A camera turret hangs under a drone on four rubber balls that keep vibration out of the picture. Your part joins the balls to the turret's coupling.

Take the turret's upright axis as datum. The balls stand on a tray, with centres at ±33 mm across and ±32 mm along the craft. Each is 18 mm across with a 9 mm neck that snaps into a hole in a 1.5 mm sheet. The coupling comes up from below: a 32 mm round stem with four M3 threads at 13 mm radius, at 0, 90, 180 and 270°. Three 2 mm leads run down through its middle. The rated payload is 1.5 kg; in a hard manoeuvre one ball takes 12.5 N. A battery strap passes 55 mm behind the axis. 100 a year are needed.

The balls' necks want a 1.5 mm sheet, so the question is only whether that is stiff and strong enough. I draw a star: a 44 mm hub over the stem, and a tapered arm to each ball that ends in an 18 mm round, as wide as the ball it rests on.

A ball's centre is 46 mm from the axis. The balls push the arms up, away from the stem, so the screws hold the plate; a line through the two screws beside an arm passes 9 mm from the axis. That leaves a 37 mm lever: 12.5 N gives 0.46 N m. The hub is 40 mm wide there, or 33 mm without the two screw holes, so the stress stays near 37 MPa, low for 6061.

Material between the arms would add weight and carry nothing, so it goes. A 16 mm hole in the middle passes the leads. The plate is cut by laser, then deburred so that the ball holes do not cut the rubber, and anodised.

The part in CadQuery (millimetres):

```python
"""Damper plate."""

import math
import cadquery as cq

CLEAR = {2: 2.4, 2.5: 2.9, 3: 3.4, 4: 4.5, 6: 6.6}  # clearance holes
THIN = 1.5
DAMPERS = [(x, y) for x in (-33, 33) for y in (-32, 32)]
DAMPER_NECK = 9
DAMPER_D = 18
COUPLING_SCREW_R = 13


def polar(r, angle):
    return r * math.cos(math.radians(angle)), r * math.sin(math.radians(angle))


def ring_of(r, angles):
    return [polar(r, a) for a in angles]


def star(points, hub_d, tip_d, thickness):
    """A hub with a tapered arm out to each point."""
    body = cq.Workplane("XY").circle(hub_d / 2).extrude(thickness)
    for x, y in points:
        reach = math.hypot(x, y)
        arm = (
            cq.Workplane("XY")
            .polyline([(0, -0.36 * hub_d), (reach, -tip_d / 2), (reach, tip_d / 2), (0, 0.36 * hub_d)])
            .close()
            .extrude(thickness)
            .rotate((0, 0, 0), (0, 0, 1), math.degrees(math.atan2(y, x)))
        )
        tip = cq.Workplane("XY").center(x, y).circle(tip_d / 2).extrude(thickness)
        body = body.union(arm).union(tip)
    return body


COUPLING_POINTS = ring_of(COUPLING_SCREW_R, (0, 90, 180, 270))

plate = star(DAMPERS, 44, DAMPER_D, THIN)
for points, d in ((DAMPERS, DAMPER_NECK), (COUPLING_POINTS, CLEAR[3]), ([(0, 0)], 16)):
    plate = plate.cut(cq.Workplane("XY").pushPoints(points).circle(d / 2).extrude(THIN))

result = plate
```
